Between the roll reducer of a welding robot and its wrist fork runs a hollow link, which turns with the reducer and lets two motor leads with 19 mm plugs through. From the reducer's output face, the datum, the fork's face is 197 mm ahead, with a 56 mm bore 6 mm deep and six M6 threads on a 76 mm circle; the reducer's rim is 142 mm across, has twelve M5 threads on a 131 mm circle, and the fixed housing behind it begins 34 mm back, while a grease seal plate, 110 mm across and 4 mm thick, must sit flush with the datum. A 4 mm hole, 3.5 mm deep, in the link's side 23 mm behind the datum lines up with one in the housing at the joint's zero, where a setting gauge pins the two; it lies midway between two of the M5 threads and in line with one of the M6. An emergency stop puts 1 kN sideways 767 mm ahead of the datum, and 100 links are needed a year.

The worst bending is 1 kN x 767 mm at the reducer, falling toward the fork. A tapered tube follows it: 118 mm outside at the large end, 106 at the small one, with a wall of about 7 mm. Stress in the tube then stays between 11 and about 12 MPa all along.

Sand cast A356 gives the taper and the hollow with little to machine. Both ends are turned so that they run true to each other.

At the large end a skirt slides over the reducer's 142 mm rim and centres on it. It stops 1.5 mm short of the fixed housing. The M5 screws enter from outside, just beyond the tube, and four jacking threads between them push the link off again. A 110 mm recess takes the seal plate.

At the small end a 10 mm web carries the spigot. Its M6 screws go in from inside the tube, before the seal plate closes it. A 44 mm hole passes the leads.

CAD program (OpenSCAD, mm):

```openscad
// Neck. z points toward the fork; the datum, the reducer's output face, lies at z = 233.

$fn = 96;
BODY_FN = 360;

FIT = 0.04;  // play of a pilot in its seat
CLEAR_5 = 5.5;
CLEAR_6 = 6.6;
WAVE4_RING = 142;
WAVE4_LENGTH = 36;
WAVE4_RING_SCREWS = [5, 131, 12];  // thread, diameter, count
J4_SEAT = 197;
J4_FRONT = 199;
NECK_X = J4_SEAT + WAVE4_LENGTH;
NECK_R = 79;
NECK_END = 430;
NECK_SCREWS = [6, 76, 6];
NECK_PILOT = 56;
ZERO_PIN = 4;
ZERO_DEPTH = 3.5;
ZERO_Z = 210;
NECK_FLANGE = 10;
NECK_WEB = 10;
SEAL_PLATE = [110, 4];  // diameter, depth
JACKING_THREAD = 5;
JACKING_ANGLES = [60, 90, 240, 270];
eps = 0.1;

NECK = [
    [WAVE4_RING / 2 + FIT / 2, NECK_X],
    [WAVE4_RING / 2 + FIT / 2, J4_FRONT + 2.5],
    [WAVE4_RING / 2 + 1, J4_FRONT + 1.5],
    [NECK_R, J4_FRONT + 1.5],
    [NECK_R, NECK_X + NECK_FLANGE - 2],
    [NECK_R - 2, NECK_X + NECK_FLANGE],
    [60, NECK_X + NECK_FLANGE],
    [59, NECK_X + 14],
    [55, 330],
    [53, NECK_END],
    [NECK_PILOT / 2 - FIT / 2, NECK_END],
    [NECK_PILOT / 2 - FIT / 2, NECK_END + 3.5],
    [NECK_PILOT / 2 - 0.5, NECK_END + 4],
    [22, NECK_END + 4],
    [22, NECK_END - NECK_WEB],
    [46, NECK_END - NECK_WEB],
    [48, 330],
    [52, NECK_X + SEAL_PLATE[1]],
    [SEAL_PLATE[0] / 2, NECK_X + SEAL_PLATE[1]],
    [SEAL_PLATE[0] / 2, NECK_X + 0.5],
    [SEAL_PLATE[0] / 2 + 0.5, NECK_X]
];

// The angles of a bolt circle, half a step off the x axis.
function spaced(count) = [for (k = [0 : count - 1]) (k + 0.5) * 360 / count];

// Through holes on a circle, from z0 to z1.
module drilled(d, circle_d, angles, z0, z1) {
    for (angle = angles)
        rotate([0, 0, angle])
            translate([circle_d / 2, 0, z0 - eps])
                cylinder(d = d, h = z1 - z0 + 2 * eps);
}

// A blind hole with the drill's point; z = 0 is the finished face.
module pin_hole(d, depth, lead) {
    rotate_extrude()
        polygon([[0, lead], [d / 2, lead], [d / 2, -depth], [0, -depth - 0.3 * d]]);
}

module neck() {
    difference() {
        rotate_extrude($fn = BODY_FN)
            polygon(NECK);

        // reducer screws
        drilled(CLEAR_5, WAVE4_RING_SCREWS[1], spaced(WAVE4_RING_SCREWS[2]),
                NECK_X, NECK_X + NECK_FLANGE);

        // fork screws
        drilled(CLEAR_6, NECK_SCREWS[1], spaced(NECK_SCREWS[2]),
                NECK_END - NECK_WEB, NECK_END);

        // jacking threads
        drilled(JACKING_THREAD, WAVE4_RING_SCREWS[1], JACKING_ANGLES,
                NECK_X, NECK_X + NECK_FLANGE);

        // zero hole
        translate([0, NECK_R, ZERO_Z])
            rotate([-90, 0, 0])
                pin_hole(ZERO_PIN, ZERO_DEPTH, lead = 2);
    }
}

neck();
```
